A vertical 25 mm shaft carries the turning spit of a grill. It runs in a taper roller bearing above and a 6005 ball bearing below. An M8 screw in the shaft's lower end pulls the stack of rings together with up to 12 kN. Your part sits between the two bearings and must keep that pull off the balls.

From the top face of the lower inner ring (datum) to the underside of the upper one is 49 mm. The lower inner ring is 32 mm in outside diameter, and its outer ring begins at 32.4 mm. The housing bore around you is 44 mm. The shaft measures 25.01 mm and turns at 6 rpm at most. The space is greased and sealed. Quantity: 200 a year.

The pull has to pass from inner ring to inner ring, so the part is a plain sleeve 49 mm long. Without it the screw would draw the lower inner ring upward against its own balls.

Stock tube of 31.75 × 3.2 mm fits both limits. Its outside stays within the 32 mm ring as long as the sleeve sits centrally. Its bore of 25.35 mm slides over the shaft with 0.17 mm a side. The section is 287 mm², so 12 kN presses it at 42 MPa, well within 304.

It is sawn from the tube a little over length, then faced at both ends in the lathe to 49 mm, parallel within 0.02 mm. Ends left as sawn would be out of square, and the screw would pull the inner rings askew and bend the shaft.

At 6 rpm balance doesn't matter, and the shaft keeps it central enough, so the outside stays as delivered. The bore is gauged first, because the wall of stock tube may be off by 10%, which moves the bore by up to 0.64 mm. Under 25.1 mm it is bored to 25.35 mm while the piece is in the lathe. 
The wall may also be thin on one side only. At 2.88 mm there, and with the sleeve pushed over, its outside stands 31.75 − 12.5 − 2.88 = 16.37 mm from the shaft's axis, but the outer ring begins at 16.2 mm. As drawn, the sleeve could thus press on the outer ring and load the balls. Both outer edges must therefore get a chamfer of 0.5 mm when the ends are faced, which the program doesn't have yet. It keeps the end faces within 15.9 mm of the axis. Even with the widest bore, 25.99 mm, they keep 212 mm², which 12 kN presses at 57 MPa.

CAD program (CadQuery, mm):

```python
"""Shaft spacer. z points up; the datum, the top face of the lower inner ring, lies at z = 125."""

import cadquery as cq

HOUSING_LOW = 113
TAPER_Z = 172.75


def round_tube(d, wall, z):
    return (
        cq.Workplane("XY", origin=(0, 0, z[0]))
        .circle(d / 2)
        .circle(d / 2 - wall)
        .extrude(z[1] - z[0])
    )


PULLEY_SPACER = (31.75, 3.2)

result = round_tube(*PULLEY_SPACER, (HOUSING_LOW + 12, TAPER_Z + 1.25))
```
